Small belt drive inside a robot's elbow: I need the motor's pulley, 500 a year.

Measure from the motor's flange face. The shaft is 14 mm in diameter and 30 mm long, with a 5 mm key that ends at 28. A mounting bracket covers the first 12 mm. The belt is HTD 5M, 9 mm wide and 340 mm long, and runs from 24.5 to 33.5. It drives a 48-tooth pulley 68.8 mm away, and we want a 1.5:1 reduction. That pulley has one flange, on the side away from the motor, whose inner face is at 34.5. The motor gives 1.27 N m continuously and 3.6 N m at peak, in both directions, at up to 6,000 rpm. The drive runs dry in a closed housing.

A reduction of 1.5 against 48 teeth means 32 teeth. At that size the peak pull in the belt is only 3.6 / 0.0255 = 140 N, so 6061-T6 is strong enough and keeps the inertia low. The blank is turned and the grooves are milled to the belt's form.

The other pulley already stops the belt on the outer side. This one therefore has a single flange, 56 mm across, on the motor's side, turned in one piece with it. Each flange leaves the belt 1 mm of play, and the outer end stays open for slipping the belt on.

The toothed part is 12.5 mm wide for the 9 mm belt. Behind it a 28 mm hub, 9 mm long, reaches back to 1 mm from the bracket, so that the bore has 17 mm of shaft. The keyway carries the torque. An M4 set screw in the hub presses on the key and holds the pulley lengthwise.

The part in CadQuery (millimetres):

```python
"""J4 motor pulley. z = 0 is the hub's end, 13 mm from the motor's flange face; z rises away from the motor."""

import math
import cadquery as cq


def polar(radius, angle):
    return radius * math.cos(math.radians(angle)), radius * math.sin(math.radians(angle))


def beside(radius, angle, side):
    """The point that lies so far to the left of a radial line."""
    return tuple(a + b for a, b in zip(polar(radius, angle), polar(side, angle + 90)))


KEY = {14: (5, 2, 2.3), 19: (6, 2.5, 2.8), 22: (8, 3, 3.3), 28: (8, 3, 3.3)}    # DIN 6885 by shaft: width, height over the shaft, depth in the hub
WRIST_SHAFT = 14
BELT_PITCH = 5
BELT_LINE = 0.57
J4_TEETH = (32, 48)
PULLEY_HUB = 9
PULLEY_L = 23
HUB_D = 28
BORE_EDGE = 0.3
SET_SCREW = 4


def pulley_d(teeth):
    return teeth * BELT_PITCH / math.pi - 2 * BELT_LINE


def pulley_groove(teeth):
    """The points (u, v) of an HTD 5M groove on +x: 2.2 deep, a root of R1.6, flanks that open by 6 degrees, tips of R0.48.
    Lines and tangent arcs take turns between them."""
    r, deep, root, tip, lean, land = pulley_d(teeth) / 2, 2.2, 1.6, 0.48, math.radians(6), math.pi / teeth
    root_run = root * math.tan(math.pi / 4 - lean / 2)
    tip_run = tip * math.tan(math.pi / 4 + (land - lean) / 2)
    low = root_run + 0.02
    flank = (r - (r - deep) * math.cos(land) - low * math.sin(land)) / math.cos(land - lean)

    def on_flank(run):
        return r - deep + run * math.cos(lean), low + run * math.sin(lean)

    u, v = on_flank(flank)
    half = [
        (r - deep, low - root_run),
        on_flank(root_run),
        on_flank(flank - tip_run),
        (u - tip_run * math.sin(land), v + tip_run * math.cos(land)),
    ]
    return [(u, -v) for u, v in half[::-1]] + half


def pulley_teeth(teeth, start, end):
    points = [beside(u, 360 * k / teeth, v) for k in range(teeth) for u, v in pulley_groove(teeth)]
    profile = cq.Workplane("XY", origin=(0, 0, start)).moveTo(*points[-1])
    for line_end, arc_end in zip(points[::2], points[1::2]):
        profile = profile.lineTo(*line_end).tangentArcPoint(arc_end, relative=False)
    return profile.close().extrude(end - start)


RIM_T = 1.5
RIM_OVER = 3

teeth = J4_TEETH[0]
rim_d = round(pulley_d(teeth) + 2 * RIM_OVER)
rim_end = PULLEY_HUB + RIM_T

# Hub, rim and teeth
wheel = (
    cq.Workplane("XY")
    .circle(HUB_D / 2)
    .extrude(PULLEY_HUB)
    .union(cq.Workplane("XY", origin=(0, 0, PULLEY_HUB)).circle(rim_d / 2).extrude(RIM_T))
    .union(pulley_teeth(teeth, rim_end, PULLEY_L))
)

# Bore, chamfered at both ends
bore_r = WRIST_SHAFT / 2
bore = (
    cq.Workplane("XZ")
    .polyline([
        (0, 0),
        (bore_r + BORE_EDGE, 0),
        (bore_r, BORE_EDGE),
        (bore_r, PULLEY_L - BORE_EDGE),
        (bore_r + BORE_EDGE, PULLEY_L),
        (0, PULLEY_L),
    ])
    .close()
    .revolve(360, (0, 0, 0), (0, 1, 0))
)

# Keyway
key_width, _, key_depth = KEY[WRIST_SHAFT]
keyway = cq.Workplane("XY").box(bore_r + key_depth, key_width, PULLEY_L, centered=(False, True, False))

# Set screw
set_screw = cq.Workplane("YZ", origin=(0, 0, PULLEY_HUB / 2)).circle(SET_SCREW / 2).extrude(HUB_D / 2 + 1)

result = wheel.cut(bore).cut(keyway).cut(set_screw)
```
